One end wall of a welded box that tilts a table. All sizes are from the tilt axis, with x to the rear and z toward the table.

- A trunnion sits on the axis, with a spigot 70 mm in diameter and 15 mm long and a 104 mm collar outside. It brings 10 kN, acting 68 mm out from the wall.
- Inside, the wall meets a top plate (z = 10 to 30, x = -270 to 285), a front web (x = -262 to -250, down to z = -160) and a rear web (x = 273 to 285, down to z = -105).
- Outside, two 22 mm striker studs stand at (207, -18) and (-252, -72). Each has an M6 screw that reaches 15 mm into the wall.
- The table's underside is at z = 122.
- The box tilts forward by 122 degrees past a fixed deck edge 320 mm behind the axis.

Output is 120 a year.

The deck edge decides the outline. The wall has to enclose the webs, so it is 594 mm long, from z = 88 down to -165. A square lower corner at (297, -165) would swing at a radius of 340 mm and hit the deck at 320. I cut that corner back to x = 265, which brings the radius down to 312 and leaves 8 mm; the front one is cut alike.

The plate is 16 mm thick. That gives the trunnion's spigot its 15 mm of seat and the studs' screws their full depth of thread. The wall stands 58 mm above the top plate and reaches 175 mm below it, so the trunnion's 10 kN x 68 mm = 0.68 kN m spreads into top and webs.

It is S355, laser cut with the trunnion's hole under size. That hole is then bored to 70 mm, and the two M6 holes are tapped through. The front one breaks out 1 mm past the front web's rear face (x = -250), where a fillet weld would run into its thread. I leave the weld along that face out from z = -60 to -84, so 146 of its 170 mm remain. The gap goes on the welding drawing, as the model shows no welds.

CAD program (CadQuery, mm):

```python
"""Near box side, lying flat: y here is the brief's z, and z runs outward from the wall's inner face."""

import cadquery as cq

TRUNNION_SPIGOT_D = 70
BOX_T = 16
BOX_X = 297
BOX_TOP = 88
BOX_BOTTOM = -165
BOX_R = 15
BOX_CHAMFER_X, BOX_CHAMFER_Z = 265, -82
STUDS = [(207, -18), (-252, -72)]


def box_side_outline():
    return [(-BOX_X, BOX_TOP), (-BOX_X, BOX_CHAMFER_Z), (-BOX_CHAMFER_X, BOX_BOTTOM),
            (BOX_CHAMFER_X, BOX_BOTTOM), (BOX_X, BOX_CHAMFER_Z), (BOX_X, BOX_TOP)]


side = (
    cq.Workplane("XY")
    .polyline(box_side_outline()).close()
    .extrude(BOX_T)
    .edges("|Z").filter(lambda e: abs(e.Center().y - BOX_CHAMFER_Z) < 1).fillet(4 * BOX_R)
    .edges("|Z and >Y").fillet(BOX_R)
    .faces(">Z").workplane(origin=(0, 0, BOX_T))
    .hole(TRUNNION_SPIGOT_D)
    .pushPoints(STUDS)  # the front web's rear face has no weld from y = -60 to -84, to spare the front thread
    .hole(6)
)

result = side
```
